Halfway along a goods cart, the side rail is tied to the nearest lengthwise bar by a short strut. Each cart has one on either side, so 1,600 are made a year.

Measured outward from the cart's centre line:
- The lengthwise bar's outer face is at 211 mm.
- The side rail's inner face is at 327 mm.
- Both neighbours are steel tubes, 30 mm square, with corners rounded by 3 mm. Their top and bottom faces are level, and the strut must be level with them: goods stand on top, and a lifting plate presses from below.
- Load: one foot of a 150 kg rack may stand on it, 370 N. Assume that only one end holds.
- The frame is welded and painted as a whole, and used indoors.

This is a plain spacer that also has to carry a rack's foot. The gap is 327 − 211 = 116 mm, so that is its length, with both ends sawn square to butt against the tube walls. These are flat over their middle 24 mm only. At top and bottom the strut ends over their rounded corners, so there the weld fills the groove and is ground level.

I choose S235 square tube, 30 × 30 × 2.5 mm. It comes level with its neighbours at top and bottom without any fitting, and its wall takes a weld all round. Flat bar on edge would fill the height too, but would give a rack's foot only a narrow ledge.

If one end alone held, 370 N at the far end would make 370 × 116 = 43 N·m. On about 2,200 mm³ that is 19 MPa, a small part of the steel's 235 MPa. A thinner wall would carry it as well; 2.5 mm leaves more metal for the weld. The neighbours close both ends, so no caps are needed.

The model, in FreeCAD:

```python
"""Cart outer cross bar. It lies along x; the origin is its middle, 269 mm out from the cart's centre line."""

import FreeCAD as App
import Part
from FreeCAD import Vector

TUBE, TUBE_WALL, TUBE_R = 30, 2.5, 3
CART_WIDTH = 714
CART_BAR_X = 196
CART_OUTER = CART_WIDTH / 2 - CART_BAR_X - 1.5 * TUBE
length = CART_OUTER


def rounded_bar(size, radius):
    """A square bar along x, centred on the origin, with its long edges rounded."""
    box = Part.makeBox(length, size, size, Vector(-length / 2, -size / 2, -size / 2))
    long_edges = [e for e in box.Edges if abs(e.BoundBox.XLength - length) < 0.01]
    return box.makeFillet(radius, long_edges)


bar = rounded_bar(TUBE, TUBE_R).cut(rounded_bar(TUBE - 2 * TUBE_WALL, TUBE_R - TUBE_WALL))

result = bar
Part.show(result)
```
